Closes the cell opening in a toy's belly. A child may open it only with a tool. Datum: spin axis; y to the rear; h is depth below the ring's middle plane.

- Opening: x ±24.6, y 12.85 to 36.5, in a floor between h 6.7 and 8.0; flush outside.
- Front edge: free space behind the floor for x within ±8, from y 8 and h 2.
- Rear: a well, 7.6 wide, reaches back to y 41.7. The cell holder ends at y 36.6.
- Fixed catch in that well: front edge at y 38.7, hidden face at h -1.5, with a ramp 35 degrees off the upright on its way in.
- The door swings shut about its front edge.
- Holds two cells, 23 g, against shaking and drops.
- No loose fasteners.
- Volume: 200,000 a year.

A hook at the front and a spring latch at the rear close the door without a screw. I mould it in one piece of ABS, which stands the bending. The plate is 48.8 x 23.3 mm and 1.3 thick, flush with the floor.

Two tabs, 5 mm wide, reach almost 2 mm under the front edge and act as the hinge. At the rear an arm 6 mm wide goes into the well to the catch. From plate to catch it is 8.3 mm long, 1.15 thick at the root and 1.0 at the barb. The barb overlaps the catch by 0.6 mm.

Swinging in, the arm bends about 0.8 mm, and it has 1 mm before it meets the holder. The strain at the root is 3 x 1.15 x 0.8 / (2 x 8.3²) = 2%, acceptable for the odd cell change. To open it, a screwdriver's tip pushes the arm forward. The well is too narrow for a finger.

CAD program (OpenSCAD, mm):

```openscad
// Battery door, drawn upside down: z is the depth h. Two tabs hook behind the opening's front edge, and a barb behind the catch in the well.

$fn = 96;

WALL = 1.3;
DRAFT = 1;
PLAY = 0.2;
SEAM = 0.1;  // the latch's clearance from the catch
LEAD_IN = 0.3;
LINE_W = 0.5;
REACH = 60;  // beyond the ring
RING_H = 9.3;
CASE_H = RING_H - WALL;
HOLDER_L = 52;
HOLDER_W = 24;
HOLDER_Y = 24.6;
HOLDER_WALL = 1.6;
CELL_END = HOLDER_L / 2 - HOLDER_WALL;  // inside of the holder's end walls
HOLDER_FRONT = HOLDER_Y - HOLDER_W / 2;
HOLDER_BACK = HOLDER_Y + HOLDER_W / 2;
DOOR_X = CELL_END;
DOOR_Y = [HOLDER_FRONT + 2 * PLAY, HOLDER_BACK - LEAD_IN];
DOOR_TAB = [2, 7, 11, 14.2];
LATCH_W = 6;
LATCH_ROOT_Y = [37.35, 38.5];  // the arm's faces at its root
LATCH_Y = [37.6, 38.6];  // and at its barb
CATCH_Z = -1.5;
BARB = 0.6;
BARB_H = 1.6;
eps = 0.01;

inside = CASE_H - WALL;
hook = CATCH_Z - SEAM;
front = LATCH_Y[0];
back = LATCH_Y[1];
barb = back + SEAM + BARB;

// A rectangle drawn out from one level to another, narrowing by the draft.
module prism(x0, x1, y0, y1, start, end, taper = DRAFT) {
    w = abs(x1 - x0);
    l = abs(y1 - y0);
    h = abs(end - start);
    inset = h * tan(taper);
    translate([(x0 + x1) / 2, (y0 + y1) / 2, start])
        mirror([0, 0, end < start ? 1 : 0])
            linear_extrude(height = h, scale = [1 - 2 * inset / w, 1 - 2 * inset / l])
                square([w, l], center = true);
}

// The same with round corners, drawn upwards.
module rounded_prism(x0, x1, y0, y1, corner, start, end, taper = DRAFT) {
    h = end - start;
    hull()
        for (x = [x0 + corner, x1 - corner], y = [y0 + corner, y1 - corner])
            translate([x, y, start])
                cylinder(h = h, r1 = corner, r2 = corner - h * tan(taper));
}

// The arm's root sinks into the door by eps.
module latch() {
    arm = [
        [LATCH_ROOT_Y[0], inside],
        [front, hook],
        [front, hook - BARB_H],
        [back - SEAM, hook - BARB_H],
        [barb, hook - LEAD_IN],
        [barb, hook],
        [back, hook],
        [LATCH_ROOT_Y[1], inside],
        [LATCH_ROOT_Y[1] - eps, inside + eps],
        [LATCH_ROOT_Y[0] + eps, inside + eps]
    ];
    root = LATCH_W / 2;
    low = hook - BARB_H - eps;
    tip = root - (inside - low) * tan(DRAFT / 2);
    intersection() {
        rotate([90, 0, 90])
            linear_extrude(height = 2 * LATCH_W, center = true)
                polygon(arm);
        translate([0, REACH, 0])
            rotate([90, 0, 0])
                linear_extrude(height = REACH)
                    polygon([
                        [-tip, low], [tip, low],
                        [root, inside], [root - 2 * eps, inside + 2 * eps],
                        [-root + 2 * eps, inside + 2 * eps], [-root, inside]
                    ]);
    }
}

module door() {
    rounded_prism(-DOOR_X, DOOR_X, DOOR_Y[0], DOOR_Y[1], LINE_W, inside, CASE_H);
    prism(-LATCH_W / 2, LATCH_W / 2, HOLDER_Y, LATCH_ROOT_Y[1], inside, CASE_H);
    latch();
    for (hand = [1, -1])
        prism(hand * DOOR_TAB[0], hand * DOOR_TAB[1], DOOR_TAB[2], DOOR_TAB[3], inside, inside - WALL, 10 * DRAFT);
}

door();
```
